This housing keeps a sprung bolt in place on a drone's rear beam; the bolt holds the battery down. Measure x rearward from the end of the battery's ledge, and height from the beam's top.

- The bolt is 20 mm wide and 17 mm high, and lies from x = −4.5 to 21 mm when shut. It slides back 5.5 mm.
- Its thumb tab, 14 mm wide, stands up from x = 10 to 13 mm. The housing must stop the bolt at both ends of its travel.
- A spring, 6.6 mm across, pushes the bolt from behind. It needs a seat at x = 29 mm.
- The beam has two M4 threads at x = 9 mm, 17.5 mm to each side, with 7 mm dowels that stand 4 mm proud. Each screw has a 9 mm washer to hold the housing down, as its 7 mm head would slip through a dowel's hole.
- A tug on the battery lifts the bolt with up to 160 N.
- Outdoors, wet. 8,000 a year.

The beam already gives the bolt a floor, so the housing needs only walls and a roof. It is a hood open at the front and below, which leaves a simple two-part mould. PA6-GF30 gives the roof its strength.

The channel is 20.6 mm wide and 17.3 mm high, 0.3 mm clear of the bolt on each side and above. Side walls and roof are 2.5 mm; the rear wall is 3.7 mm, and 2 mm where the spring is let into it. A tug presses the bolt against the roof near the front, where a strip 7.5 mm long lies ahead of the window. The bolt tips nose up about its rear end, so the strip carries 160 × 23.25/18.5 = 200 N. As a plain beam it sees 200 × 20.6/8 = 515 N mm over 7.8 mm³, or 66 MPa, which the glass-filled grade takes for a short pull.

The window runs from x = 10 to 18.5 mm. The 3 mm tab meets its ends after 5.5 mm of travel, so no separate stop is needed.

The foot is 4 mm thick, level with the dowels. One hole is round and locates the housing. The other is a slot that sets only its angle, so small pitch errors don't jam it.

The model, in build123d:

```python
"""Latch guide. Houses bolt and spring on the rear beam; the ends of its window stop the bolt's thumb tab."""

import math
from build123d import *

HULL_WALL = 2.5
BLEND, SHUT_OFF = 1, 3  # radius of the mouldings' inside corners, and the lean of edges where the mould's halves shut on each other
GATE_ROOM = 0.8
BOLT_X = (1, 21)
BOLT_HALF = 10
BOLT_HEIGHT = 17
BOLT_CATCH = 4.5
BOLT_TRAVEL = 5.5
LATCH_PLAY = 0.3
THUMB_X = (10, 13)
THUMB_HALF = 7
KEEPER_X = (1.5, 31)
KEEPER_WALL = 2.5
LATCH_SCREWS = [(9, y) for y in (-17.5, 17.5)]
SPRING_X = (3, 29)
SPRING_ROOM = 7.2
DOWEL_D, DOWEL_SEAT = 7, 1.5  # hollow dowels round the two screws locate the housing on the beam, and carry the screws' load past the nylon
DOWEL_SLIP = DOWEL_D + 0.1
DOWEL_FREE = DOWEL_D + 0.7
DOWEL_LENGTH = HULL_WALL + 2 * DOWEL_SEAT
UP = (0, 0, 1)
LEFT = (0, -1, 0)


def lean(length, angle):
    return length * math.tan(math.radians(angle))


def peg(foot, way, d, length, draft=0.0):
    """A boss or core pin, d across at its foot, which narrows by the draft."""
    plane = Plane(foot, z_dir=way)
    return Solid.make_cone(d / 2, d / 2 - lean(length, draft), length, plane) if draft else Solid.make_cylinder(d / 2, length, plane)


def dowel_slot(plane, depth, angle):
    """A second dowel's seat; the plane's x points at the first one."""
    with BuildSketch() as slot:
        SlotOverall(DOWEL_FREE, DOWEL_SLIP)
    return pad(plane, slot.sketch, depth, angle)


def corners(xs, ys):
    return [(xs[0], ys[0]), (xs[1], ys[0]), (xs[1], ys[1]), (xs[0], ys[1])]


def outline(points, radius=0, inset=0.0):
    """A polygon, set in by inset, with one radius for all corners or one for each."""
    radii = radius if isinstance(radius, (list, tuple)) else [radius] * len(points)
    with BuildSketch() as sketch:
        Polygon(*points[::1 if sum(a[0] * b[1] - a[1] * b[0] for a, b in zip(points, [*points[1:], points[0]])) > 0 else -1], align=None)
        if inset:
            offset(amount=-inset, kind=Kind.INTERSECTION)
        for point, r in zip(points, radii):
            if r and r > inset:
                fillet(sketch.vertices().sort_by_distance((*point, 0))[0], r - inset)
    return sketch.sketch


def pad(plane, sketch, height, angle=0.0):
    """A sketch raised from a plane; it narrows by the draft angle."""
    with BuildPart() as part:
        extrude(plane * sketch, height, dir=plane.z_dir)
        if angle:
            draft(part.faces().filter_by(lambda f: abs(f.normal_at().dot(plane.z_dir)) < 0.5), plane, angle)
    return part.part


KEEPER_FOOT = DOWEL_LENGTH - DOWEL_SEAT
BOLT_REAR, KEEPER_FRONT = (Plane((x, 0, 0), z_dir=(way, 0, lean(1, SHUT_OFF))) for x, way in ((BOLT_X[1], 1), (KEEPER_X[0], -1)))  # the cores shut on these faces


def tunnel(xs, half, height, middle=0.0, radius=0):
    """A drafted body that stands on the latch's floor."""
    return pad(Plane.XY, outline(corners(xs, (middle - half, middle + half)), radius), height, 0.5)


def keeper_room():
    with BuildPart() as room:
        add(tunnel((-BOLT_CATCH, BOLT_X[1] + BOLT_TRAVEL + GATE_ROOM), BOLT_HALF + LATCH_PLAY, BOLT_HEIGHT + LATCH_PLAY, radius=BLEND + LATCH_PLAY))
        fillet(room.faces().sort_by(Axis.Z)[-1].edges(), BLEND)
    return [room.part, tunnel(SPRING_X, SPRING_ROOM / 2, SPRING_ROOM)]


roof, (x, y) = BOLT_HEIGHT + LATCH_PLAY, LATCH_SCREWS[1]
with BuildPart() as guide:
    add(tunnel(KEEPER_X, BOLT_HALF + LATCH_PLAY + KEEPER_WALL, roof + KEEPER_WALL, radius=(0, 3, 3, 0)))
    add(tunnel((KEEPER_X[0], 2 * x - KEEPER_X[0]), y + 6, KEEPER_FOOT, radius=4))
    split(bisect_by=KEEPER_FRONT, keep=Keep.BOTTOM)
    add(keeper_room(), mode=Mode.SUBTRACT)
    with BuildSketch(Plane.XY.offset(roof)):
        add(outline(corners((THUMB_X[0], THUMB_X[1] + BOLT_TRAVEL), (-THUMB_HALF - 0.5, THUMB_HALF + 0.5)), 1))
    extrude(amount=KEEPER_WALL, mode=Mode.SUBTRACT)
    add([peg((x, -y, 0), UP, DOWEL_SLIP, DOWEL_LENGTH, -0.5), dowel_slot(Plane((x, y, 0), LEFT, UP), DOWEL_LENGTH, -0.5)], mode=Mode.SUBTRACT)

result = guide.part
```
